The centre cover on top of a pool cleaner is held by two screws, and at each of its two far edges a small clip must keep it down on the panel below, yet come out again when pried. The clip passes a lug of the cover, 2.5 mm thick with an opening of 3.7 × 13.2 mm, then a sleeve in the panel whose opening is 3.7 × 11.6 mm at the top, narrows to 11.4 mm, and ends 10 mm below the lug's upper face. Its visible head lies in a pocket that reaches from 4.5 mm inside the opening's centre to 4 mm outside it and is 22 mm long, narrowing to 17.6 mm at its outer side; 40,000 a year, in chlorinated water.

It has to flex, hold and be pried out several times, so it is acetal, injection moulded on its side with the barbs in the parting.

Two legs, 1.4 mm thick and 3 mm wide, run down the ends of the sleeve. Their barbs stand out 0.8 mm and catch 10.1 mm below the head, 0.1 mm past the sleeve's end. To pass the narrowest place each leg bends 0.7 mm over about 11 mm: 1.5 × 1.4 × 0.7 / 11² = 1.2% strain, which acetal bears repeatedly.

The barb's upper flank slopes instead of lying square, so a firm pry at the head cams the legs inward. A plain head gives a blade no hold: the lug ends flush with it, and the seam between them is only 0.04 mm high at the outer edge. So the head's underside has a notch in the middle of that edge, 10 mm wide, 1 mm high and 1.5 mm deep; it opens outward, so the mould needs no slide for it. The pocket's outer wall leans away from the head and leaves 1.8 mm beside the notch, which lets in the tip of a small screwdriver, and 1 mm of the head remains above the notch to lift by. The head is about 2.2 mm thick at most and about 20 mm long, narrows outward with the pocket, and its top falls slightly the same way.

The model, in build123d:

```python
"""Tab. Snaps through a lug of the centre cover into the top panel, and pries out again; z = 0 is the underside of its head."""

import math
from build123d import *

THIN_WALL = 2.5
SHUT_DRAFT = 4
PLAY = 0.25
COVER_D = 216
COVER_FOOT = 195.5
POCKET_FLOOR = (116.5, 11)
POCKET_ROOT = COVER_D / 2 - 4
TAB_X, TAB_SLOT, TAB_LEG, TAB_BARB, TAB_RETURN, TAB_CATCH_Z = 112.5, (3.5, 11.4), 1.4, 0.8, 65, 188  # legs
PRY_WIDTH, PRY_DEPTH, PRY_HEIGHT = 10, 1.5, 1  # notch for a blade, under the head's outer edge


def tan(angle):
    return math.tan(math.radians(angle))


def outline(plane, points):
    with BuildSketch(plane) as sketch:
        Polygon(*points, align=None)
    return sketch.sketch


def pocket_outline(x, half, z, grow=0):
    """A tab's pocket narrows outward."""
    with BuildSketch(Plane.XY.offset(z)) as sketch:
        Polygon((POCKET_ROOT, -half - 0.8 - grow), (x + grow, 2.2 - half - grow), (x + grow, half - 2.2 + grow), (POCKET_ROOT, half + 0.8 + grow), align=None)
        fillet(sketch.vertices().group_by(Axis.X)[-1], 2.5 + grow)
    return sketch.sketch


catch, y = TAB_CATCH_Z - COVER_FOOT - THIN_WALL - 0.1, TAB_SLOT[1] / 2 - 0.1
with BuildPart() as tab:
    with BuildSketch(), Locations((-TAB_X, 0)):
        add(pocket_outline(*POCKET_FLOOR, 0, -0.6))
        Rectangle(COVER_D + 1.2, COVER_D, mode=Mode.SUBTRACT)
    extrude(amount=THIN_WALL)
    extrude(outline(Plane.XZ, [(-4, 4 * tan(SHUT_DRAFT)), (0, 0), (5, 0.06), (5, THIN_WALL - 0.6), (-4, THIN_WALL)]), amount=20, both=True, mode=Mode.INTERSECT)  # falls outward
    leg = [(y - TAB_LEG, 1), (y - TAB_LEG, catch - 4), (y - 0.4, catch - 4), (y + TAB_BARB, catch - 1), (y + TAB_BARB, catch - TAB_BARB / tan(TAB_RETURN)), (y, catch), (y, 1)]
    extrude(outline(Plane.YZ, leg), amount=TAB_SLOT[0] / 2 - PLAY, both=True)
    mirror(about=Plane.XZ)
    edge = POCKET_FLOOR[0] - 0.6 - TAB_X
    notch = [(edge - PRY_DEPTH, -1), (edge + 1, -1), (edge + 1, PRY_HEIGHT + 0.04), (edge - PRY_DEPTH, PRY_HEIGHT)]  # opens outward
    extrude(outline(Plane.XZ, notch), amount=PRY_WIDTH / 2, both=True, mode=Mode.SUBTRACT)

result = tab.part
```
